Please design the ring that joins tyre, motor magnets and side covers of a direct-drive wheel. Datum: the wheel's axis and mid-plane.

- The magnet ring has its own steel back. It is 93.94 mm outside and 16 mm long, is centred on the mid-plane and gets glued in. It needs a positive stop, because only 0.5 mm of air separates it from the stator.
- Both covers meet the ring 12.5 mm from the mid-plane. Each has a 93.96 mm spigot, 2 mm deep, and six M3 × 10 countersunk screws on a 101 mm circle, through a 3.5 mm flange.
- The tyre has a 110 mm bore, is 30 mm wide and is bonded on.

The wheel carries 160 N, about double on a threshold, and 6 N m at peak. Water and grit reach the outside. Two wheels per robot make 4,000 a year.

Concentricity matters most, because any error eats into the 0.5 mm air gap. I turn the ring from 6061-T6 tube. The magnets bring their own steel, so the rim can be light and need not be magnetic.

One 94 mm bore takes the magnet ring and both cover spigots. A shoulder 1.5 mm high and 2 mm wide, ending 8 mm from the mid-plane, stops the magnets in the right place. It parts the bore in two, so I finish both lengths in one chucking, the short one with a hooked boring tool through the 91 mm opening. Turning the ring round between them would lose the common axis. The glue has an easy task: 6 N m over the 94 × 16 mm joint is 0.03 MPa.

The outside is 110 mm for the tyre, so the wall is 8 mm. That leaves 2 mm of metal inside the M3 threads and 3 mm outside. Six holes from each face are tapped 8 mm deep and drilled 10 mm, so opposite holes do not meet in the 25 mm width. Chamfers of 0.5 mm lead the covers and tyre on.

CAD program (build123d, mm):

```python
"""Rim."""

import math
from functools import cache
from build123d import *

RIM_R = 55
RIM_BORE = 94
RIM_W = 25
COVER_PCD = 101
COVER_SCREWS = 6


def rad(degrees):
    return math.radians(degrees)


def polar(centre, r, degrees):
    return centre[0] + r * math.cos(rad(degrees)), centre[1] + r * math.sin(rad(degrees))


def ring_of(centre, r, count, first=0):
    return [polar(centre, r, first + 360 * k / count) for k in range(count)]


def outline(*corners):
    """A sketch through corners (u, v) or (u, v, radius)."""
    if sum(a[0] * b[1] - b[0] * a[1] for a, b in zip(corners, corners[1:] + corners[:1])) < 0:
        corners = corners[::-1]
    with BuildSketch() as sketch:
        Polygon(*[c[:2] for c in corners], align=None)
        for radius in {c[2] for c in corners if c[2:] and c[2]}:
            fillet([sketch.vertices().sort_by_distance((*c[:2], 0))[0] for c in corners if c[2:] == (radius,)], radius)
    return sketch.sketch


def turned(*corners):
    """A solid of revolution about Z, through corners (r, z) or (r, z, radius)."""
    with BuildPart() as part:
        with BuildSketch(Plane.XZ):
            add(outline(*corners))
        revolve(axis=Axis.Z)
    return part.part


RIM_Z0 = RIM_W / 2
COVER_HOLES = ring_of((0, 0), COVER_PCD / 2, COVER_SCREWS)
RIM_TAP, RIM_DRILL = 8, 10
RIM_SHOULDER = (RIM_BORE / 2 - 1.5, -10, -8)  # the magnet ring stops on it


@cache
def make_rim():
    r, (lip, low, high) = RIM_BORE / 2, RIM_SHOULDER
    with BuildPart() as rim:
        add(turned((r + 0.5, -RIM_Z0), (RIM_R - 0.5, -RIM_Z0), (RIM_R, 0.5 - RIM_Z0), (RIM_R, RIM_Z0 - 0.5), (RIM_R - 0.5, RIM_Z0), (r + 0.5, RIM_Z0),
                   (r, RIM_Z0 - 0.5), (r, high), (lip, high), (lip, low), (r, low), (r, 0.5 - RIM_Z0)))
        with Locations(*[Rot(turn, 0, 0) * Pos(x, y, RIM_Z0) for turn in (0, 180) for x, y in COVER_HOLES]):
            add(turned((0, 0), (1.5, 0), (1.5, -RIM_TAP), (1.25, -RIM_TAP), (1.25, -RIM_DRILL), (0, -RIM_DRILL - 0.75)), mode=Mode.SUBTRACT)
    return rim.part


result = make_rim()
```
